Each grooved roller of the saw is held at its front end by a tail spindle, and we need the cover that closes its bearing housing. It keeps gritty coolant out and grease in, yet a fitter must get a socket on the spindle's drawbolt with the cover on.

Depths are from the housing's outer face, which is a flange of 110 mm, 6 thick. Six holes in it, on a 94 mm circle, lead to M6 threads in the frame. The bore is 68 mm. The bearing's outer ring begins 24 mm deep and must stay free to slide as the roller warms. A 58 mm lock nut spins between 19.5 and 5.5 deep. The bolt's head, 24 across flats, stands from 1.6 mm inside to 8.4 mm outside the face. A push-in rubber plug closes the access: a cup 37 mm across and 10 deep, open toward the bolt, with a 1.5 mm floor and 34 mm clear inside.

Three per machine, 90 a year.

The cover sits in coolant splash, so I turn it from stainless 303 bar, which machines easily.

A disc of 110 by 8 mm covers the flange. Its spigot, 67.9 mm in a bore of 68, centres it. The spigot is bored to 61 mm, which clears the spinning 58 mm nut by 1.5 all round, and is 19 mm long, so it stops 5 mm short of the bearing's outer ring and leaves that free to slide.

The middle is open at 37 mm, wide enough for a socket on the 24 mm head. That head already reaches the disc's outer face, so a plug pressed flush into the disc alone would meet it. A boss 7 mm high carries the plug further out, clear of the turning bolt.

Six M6 screws go through cap and flange into the frame, so one set holds both. Their heads are sunk 5 mm, which leaves 3 mm of metal under them.

Between bare faces of disc and flange, coolant would creep to the bearing. So the cap is fitted on a thin, unbroken bead of non-setting flange sealant, laid between the bore and the screw holes, where the land is about 9 mm wide. The fitter wipes both faces clean and renews the bead whenever the cap comes off.

The part in build123d (millimetres):

```python
"""Tail cap, along the spindle's axis. The housing's outer face lies at z = 401, and +z points out of the housing."""

import math
from collections import namedtuple
from build123d import *

PAD_X = 100
ARCH_X = (455, 495)
TAIL_PAIR = 362.5
TAIL_FLOAT = 0.5
TAIL_FLANGE_T = 6
CAP_D = 110
CAP_T = 8
CAP_PCD = 94
TAIL_SEAT = ARCH_X[1] - PAD_X
CAP_BOSS, CAP_SINK, CAP_PLUG = (58, 7), 5, (37, 10, 1.5)
Bearing = namedtuple("Bearing", "bore outside wide ball")
B32008 = Bearing(40, 68, 19, 6)
CLEAR = {3: 3.4, 4: 4.5, 5: 5.5, 6: 6.6, 8: 9, 10: 11, 12: 13.5, 16: 17.5}
COUNTERBORE = {4: (8, 4.5), 5: (10, 5.5), 6: (11, 6.5), 8: (14.5, 8.5), 10: (17.5, 10.5)}
CUT = Mode.SUBTRACT


def polar(r, angle):
    return r * math.cos(math.radians(angle)), r * math.sin(math.radians(angle))


def circle_of(pcd, count, start=0):
    return [polar(pcd / 2, start + 360 * k / count) for k in range(count)]


def rounds(points, d, z0, z1, place=Location(), mode=Mode.ADD):
    with Locations(*[place * Pos(u, v, (z0 + z1) / 2) for u, v in points]):
        Cylinder(d / 2, abs(z1 - z0), mode=mode)


def holes(points, d, z0, z1, place=Location()):
    rounds(points, d, z0, z1, place, CUT)


def turned(*profile, mode=Mode.ADD):
    """Revolves an outline of (diameter, z) or (diameter, z, corner radius) about z."""
    revolve(Plane.XZ * outline([(d / 2, *rest) for d, *rest in profile]), Axis.Z, mode=mode)


def outline(points):
    """A sketch through (u, v) or (u, v, corner radius)."""
    flat = [p[:2] for p in points]
    if sum(a[0] * b[1] - a[1] * b[0] for a, b in zip(flat, flat[1:] + flat[:1])) < 0:
        flat.reverse()
    with BuildSketch() as sketch:
        Polygon(*flat, align=None)
        for u, v, r in (p for p in points if len(p) == 3):
            fillet(sketch.vertices().sort_by_distance((u, v, 0))[0], r)
    return sketch.sketch


TAIL_SCREWS = circle_of(CAP_PCD, 6)

under, spigot = TAIL_SEAT + TAIL_FLANGE_T, TAIL_PAIR + B32008.wide + TAIL_FLOAT
top, (boss, proud), bore = under + CAP_T, CAP_BOSS, CAP_PLUG[0]
with BuildPart() as cap:  # fitted on a bead of flange sealant, laid inside the screw holes
    turned((61, spigot), (B32008.outside - 0.1, spigot), (B32008.outside - 0.1, under), (CAP_D, under), (CAP_D, top - 1), (CAP_D - 2, top),
           (boss, top), (boss - 2, top + proud), (bore, top + proud), (bore, under), (61, under))
    holes(TAIL_SCREWS, CLEAR[6], under, top)
    holes(TAIL_SCREWS, COUNTERBORE[6][0], top - CAP_SINK, top)

result = cap.part
```
